Fixed body of a robot joint drive. It passes 10.34 N m, 800 N radially, 200 N axially and 20 W of winding heat to the host. Sizes in mm, z from the output face, angles from +x.

- Host: z 1, 41 pilot, six M3 on 70 from 30°.
- Bearings, 37 outside: z 1.2-8.2 and 15.4-19.4, pulled together.
- Ring gear: 34.78, z 8.8-15.1; three 2 x 6 keys on its edge from 60°.
- Stator: 40 bore, flat 19.5 out at 0°, z 6.5-16.3; coils to 57.2, z 3.9.
- Rotor: 66.2, z 6.4-18.7, air gap 0.4.
- Rear plate: 74.36 spigot, z 21-22.5, eight M2.5 on 71 from 22.5°, 1.5 dowel at 0°; six 4.8 feet on 67.5 from 30°, to z 19.2.
- Leads at 180°: z 4.2, then up x -35.4; their guide: 36.6 out, z 6.9 up, 2 mm pegs at x -34.2, y ±8.2.

Dry rooms; 1,500 yearly.

Bearings and ring gear must share one axis, and the body must conduct heat and stay light. I take 6061-T6, turned from bar, milled and anodised. At 1,500 a year a casting die wouldn't pay, since these seats need boring anyway; I finish them all in one chucking.

A central tube, 39.96 mm outside, carries the stator on a bond and the gears within. Shoulders at z 8.2 and 15.4 take the bearings' thrust. The ring gear's seat is 34.8 mm, a slip fit.

The rotor's room is 66.8 mm. That clears the rotor by 0.3 mm, less than the air gap, so on its way in the rotor touches this wall before the stator. Between the screws, bays thin the 4.6 mm wall to 1.25 mm. The bay at 180° goes on down to the floor for the leads. The host's holes are blind, 5.3 mm deep, and end 0.6 mm below the bays, so no screw can reach the rotor.

CAD program (CadQuery, mm):

```python
"""Housing."""

import math
import cadquery as cq

LEAD_IN = 0.3
CASE_D, CASE_CHAMFER, SEAM_CHAMFER = 76, 1, 0.15
Z_HUB = 0.2
Z_FRONT = 1
Z_SEAM = 22.5
HUB_D, HUB_CHAMFER = 41, 0.2
SPOKES, SPOKE_W, SPOKE_ANGLE = 6, 7, 30
POCKET_R0, POCKET_R1, POCKET_CORNER = 21.5, 35, 4
POCKET_DEPTH = 1.4
MARK_D, MARK_DEPTH, MARK_ANGLE, Z_MARK = 2.5, 0.1, -8, 13.3  # drilled index spot
FRONT_PCD, PAD_D = 70, 5.6  # six M3 for the fixed link, in the wall outside the rotor
MOUNT_THREAD, MOUNT_DEPTH = 4.5, 5.3  # the host's mounting holes are blind
Z_FLOOR, Z_PAD, Z_BAY, Z_LEDGE = 3.4, 5.9, 6.9, 21
ROOM_D = 66.8  # closer to the yoke than the air gap: on its way in, the rotor meets the wall before the stator
SPIGOT_D, SEAM_GAP = 74.4, 0.1  # the rear plate bears on the ledge alone
Z_DRUM = Z_SEAM - SEAM_GAP
BAY_R, BAY_W, BAY_ARC, LEAD_WAY_ARC, SHORT_BAY_ARC = 33.5, 6.5, 28, 8, 5.5  # between the screw bosses
DEEP_BAY_ANGLE, DEEP_BAY_ARC = 50, 18  # four bays go on to the floor beside the mounting holes
LEAD_ANGLE = 180
DOWEL_SEAT_D = 1.55
Z_DOWEL = 17.3
DOWEL_R = (CASE_D + ROOM_D) / 4  # in the middle of the wall
RIM_SCREWS = 8
RIM_PCD = 71
RIM_ANGLE = 22.5
RIM_THREAD_DEPTH = 5
MOUNT_MOUTH_D = 3.4
MAIN_D = 37
MAIN_W = 7
Z_MAIN = 1.2
BACK_W = 4
Z_BACK = 15.4
Z_CARRIER, Z_TUBE = Z_MAIN + MAIN_W, Z_BACK + BACK_W
MAIN_SEAT_D = MAIN_D - 0.01
RING_SEAT_D = 34.8
RING_STOP_D = 33.4
Z_RING = 8.8
KEYS = 3
KEY_D = 2
KEY_ANGLE = 60
STATOR_BORE = 40
STATOR_FLAT = 19.5
BOND_GAP = 0.02
STATOR_SHOULDER_D = 42
Z_STATOR = 6.5
PEGS = [(-34.2, -8.2), (-34.2, 8.2)]
PEG_HOLE_D = 2.2
PEG_HOLE_DEPTH = 2.3


def polar(r, angle):
    return r * math.cos(math.radians(angle)), r * math.sin(math.radians(angle))


def bolt_circle(d, count, start=0):
    return [polar(d / 2, start + k * 360 / count) for k in range(count)]


RIM_HOLES = bolt_circle(RIM_PCD, RIM_SCREWS, RIM_ANGLE)
FRONT_HOLES = bolt_circle(FRONT_PCD, SPOKES, SPOKE_ANGLE)
KEY_HOLES = bolt_circle(RING_SEAT_D, KEYS, KEY_ANGLE)
DEEP_BAY_ANGLES = [half + side * DEEP_BAY_ANGLE for half in (0, 180) for side in (-1, 1)]


def turned(*points):
    """A turned solid, from the (radius, z) corners of its profile."""
    return cq.Workplane("XZ").polyline(points).close().revolve(360, (0, 0, 0), (0, 1, 0))


def at_height(z):
    return cq.Workplane("XY", origin=(0, 0, z))


def drill(points, z, d, depth):
    """Flat-bottomed holes, from z downwards."""
    return at_height(z).pushPoints(points).circle(d / 2).extrude(-depth)


def field_between_spokes(r0, r1, spoke_w, corner):
    """One of the six fields between six spokes; it lies on +x."""
    a0, a1 = (180 / SPOKES - math.degrees(math.asin(spoke_w / 2 / radius)) for radius in (r0, r1))
    return (
        at_height(Z_FRONT)
        .moveTo(*polar(r0, -a0))
        .threePointArc((r0, 0), polar(r0, a0))
        .lineTo(*polar(r1, a1))
        .threePointArc((r1, 0), polar(r1, -a1))
        .close()
        .extrude(POCKET_DEPTH)
        .edges("|Z").fillet(corner)
    )


def bay(start, arc, z0, z1, r=BAY_R, width=BAY_W):
    """A curved slot with round ends."""
    end, middle = start + arc, start + arc / 2
    inner, outer = r - width / 2, r + width / 2
    tip_r, tip_angle = math.hypot(r, width / 2), math.degrees(math.atan2(width / 2, r))
    return (
        at_height(z0)
        .moveTo(*polar(outer, start))
        .threePointArc(polar(outer, middle), polar(outer, end))
        .threePointArc(polar(tip_r, end + tip_angle), polar(inner, end))
        .threePointArc(polar(inner, middle), polar(inner, start))
        .threePointArc(polar(tip_r, start - tip_angle), polar(outer, start))
        .close()
        .extrude(z1 - z0)
    )


def wall_bays():
    """The wall is thinned between the screw bosses; the bay on +x is split by the dowel's boss."""
    spans = [(k * 360 / RIM_SCREWS - BAY_ARC / 2, BAY_ARC) for k in range(1, RIM_SCREWS)]
    spans += [(-BAY_ARC / 2, SHORT_BAY_ARC), (BAY_ARC / 2 - SHORT_BAY_ARC, SHORT_BAY_ARC)]
    return [bay(start, arc, Z_BAY, Z_LEDGE) for start, arc in spans]


def deep_bays():
    """The bays that reach the floor: four for lightness, and the way for the leads."""
    spans = [(angle - DEEP_BAY_ARC / 2, DEEP_BAY_ARC) for angle in DEEP_BAY_ANGLES]
    spans.append((LEAD_ANGLE - LEAD_WAY_ARC / 2, LEAD_WAY_ARC))
    return [bay(start, arc, Z_FLOOR, Z_BAY) for start, arc in spans]


def coil_room():
    """A ring-shaped pocket into which screw bosses reach from the wall."""
    wall, pitch, boss, corner = ROOM_D / 2, FRONT_PCD / 2, PAD_D / 2, BAY_W / 2
    # the corner's centre, seen from the boss's direction
    c = wall - corner
    turn = math.acos((c**2 + pitch**2 - (boss + corner) ** 2) / (2 * c * pitch))
    # where the corner runs into the boss
    share = boss / (boss + corner)
    x = pitch + (c * math.cos(turn) - pitch) * share
    y = c * math.sin(turn) * share
    touch_r, touch = math.hypot(x, y), math.degrees(math.atan2(y, x))
    turn = math.degrees(turn)

    step = 360 / SPOKES
    room = at_height(Z_FLOOR).moveTo(*polar(wall, SPOKE_ANGLE - step + turn))
    for k in range(SPOKES):
        angle = SPOKE_ANGLE + k * step
        room = (
            room.threePointArc(polar(wall, angle - step / 2), polar(wall, angle - turn))
            .tangentArcPoint(polar(touch_r, angle - touch), relative=False)
            .threePointArc(polar(pitch - boss, angle), polar(touch_r, angle + touch))
            .tangentArcPoint(polar(wall, angle + turn), relative=False)
        )
    return room.close().moveTo(0, 0).circle(STATOR_SHOULDER_D / 2).extrude(Z_PAD - Z_FLOOR)


def stator_tube():
    """The stator's bore with its flat, less the bond gap, is the tube that carries the stator."""
    radius, flat = STATOR_BORE / 2 - BOND_GAP, STATOR_FLAT - BOND_GAP
    y = math.sqrt(radius**2 - flat**2)
    return (
        at_height(Z_STATOR)
        .moveTo(flat, -y)
        .lineTo(flat, y)
        .threePointArc((-radius, 0), (flat, -y))
        .close()
        .extrude(Z_TUBE - Z_STATOR)
        .faces(">Z").edges().chamfer(LEAD_IN)
    )


def mounting_hole():
    """A blind M3 whose flat-bottomed core hole runs on past the thread."""
    return turned(
        (0, 0), (MOUNT_MOUTH_D / 2, 0), (3 / 2, (MOUNT_MOUTH_D - 3) / 2), (3 / 2, MOUNT_THREAD),
        (2.5 / 2, MOUNT_THREAD), (2.5 / 2, MOUNT_DEPTH), (0, MOUNT_DEPTH))


r, spigot, seat, ring_seat = CASE_D / 2, SPIGOT_D / 2, MAIN_SEAT_D / 2, RING_SEAT_D / 2
housing = turned(
    (0, Z_HUB), (HUB_D / 2 - HUB_CHAMFER, Z_HUB), (HUB_D / 2, Z_HUB + HUB_CHAMFER), (HUB_D / 2, Z_FRONT),
    (r - CASE_CHAMFER, Z_FRONT), (r, Z_FRONT + CASE_CHAMFER), (r, Z_DRUM - SEAM_CHAMFER), (r - SEAM_CHAMFER, Z_DRUM),
    (spigot + LEAD_IN, Z_DRUM), (spigot, Z_DRUM - LEAD_IN), (spigot, Z_LEDGE), (ROOM_D / 2 + LEAD_IN, Z_LEDGE),
    (ROOM_D / 2, Z_LEDGE - LEAD_IN), (ROOM_D / 2, Z_PAD), (STATOR_SHOULDER_D / 2, Z_PAD), (STATOR_SHOULDER_D / 2, Z_STATOR),
    (0, Z_STATOR))
housing = housing.union(stator_tube())
housing = housing.cut(turned(
    (0, Z_HUB), (seat + LEAD_IN, Z_HUB), (seat, Z_HUB + LEAD_IN), (seat, Z_CARRIER), (RING_STOP_D / 2, Z_CARRIER),
    (RING_STOP_D / 2, Z_RING), (ring_seat, Z_RING), (ring_seat, Z_BACK - LEAD_IN), (ring_seat + LEAD_IN, Z_BACK), (seat, Z_BACK),
    (seat, Z_TUBE - LEAD_IN), (seat + LEAD_IN, Z_TUBE), (0, Z_TUBE)))
housing = housing.cut(drill(KEY_HOLES, Z_BACK, KEY_D, Z_BACK - Z_RING))

for pocket in wall_bays() + deep_bays():
    housing = housing.cut(pocket)
housing = housing.cut(coil_room())
field = field_between_spokes(POCKET_R0, POCKET_R1, SPOKE_W, POCKET_CORNER)
for k in range(SPOKES):
    housing = housing.cut(field.rotate((0, 0, 0), (0, 0, 1), k * 360 / SPOKES))

housing = housing.cut(drill(RIM_HOLES, Z_LEDGE, 2.5, RIM_THREAD_DEPTH))
for x, y in FRONT_HOLES:
    housing = housing.cut(mounting_hole().translate((x, y, Z_FRONT)))
housing = housing.cut(drill(PEGS, Z_BAY, PEG_HOLE_D, PEG_HOLE_DEPTH))
housing = housing.cut(drill([(DOWEL_R, 0)], Z_LEDGE, DOWEL_SEAT_D, Z_LEDGE - Z_DOWEL))

mark = (
    at_height(Z_MARK)
    .polyline([(r - MARK_DEPTH - 0.3 * MARK_D, 0), (r, 0), (r, MARK_D / 2), (r - MARK_DEPTH, MARK_D / 2)])
    .close()
    .revolve(360, (0, 0, 0), (1, 0, 0))
    .rotate((0, 0, 0), (0, 0, 1), MARK_ANGLE)
)
housing = housing.cut(mark)

result = housing
```
